Two of these members lie across the underside of an adjustable bed and pass its weight from two lengthwise tracks to the legs. Measured from the member's middle, the tracks, 40 mm wide, sit on top at 460 mm to each side, and the legs stand below at 535 mm. Each leg carries up to 1,400 N and is screwed in from below by an M10 stud, which reaches 24 mm above the member's underside. Between them lies a 6 mm steel plate, 88 mm across, which is welded under the member, seats the leg's whole top and has a 21 mm hole round the stud. The surround's inner faces are 745 mm from the middle. The bed stands in a dry bedroom; 8,000 members are needed a year.

The legs stand 75 mm outside the tracks, so the member bends by 1,400 N x 75 mm = 105 N m, and by as much all the way between the tracks. I take S355 box tube, 50 x 30 x 2 mm, sawn to 1,150 mm, drilled, welded to the tracks and the leg plates and powder coated. With a section modulus of 2,862 mm³ the stress is 37 MPa, so the height comes from the stud rather than from strength: inside the tube it has 4 mm left under the top wall.

A 13 mm hole at each leg goes through the lower wall only and takes an M10 blind rivet nut, which grips the 2 mm wall. The nut's 19 mm flange lies in the leg plate's hole, so the leg bears on the plate and not on the nut. The bending has run out there, so the hole costs no strength. The tube runs 40 mm past each hole's centre, and its open ends take standard plugs.

The model, in CadQuery:

```python
"""Cross tube."""

import cadquery as cq

LEG_X = 535
CROSS = (50, 30, 2, 4)
RIVET_HOLE = 13
CROSS_L = 1150
SIDES = (-1, 1)


def tube(stock, length):
    """Box section along y."""
    w, h, wall, r = stock
    bore = (
        cq.Workplane("XY")
        .box(w - 2 * wall, length, h - 2 * wall)
        .edges("|Y")
        .fillet(r - wall)
    )
    return cq.Workplane("XY").box(w, length, h).edges("|Y").fillet(r).cut(bore)


rivet_holes = (
    cq.Workplane("XY", origin=(0, 0, -CROSS[1] / 2))
    .pushPoints([(0, s * LEG_X) for s in SIDES])
    .circle(RIVET_HOLE / 2)
    .extrude(CROSS[1] / 2)
)

result = tube(CROSS, CROSS_L).cut(rivet_holes)
```
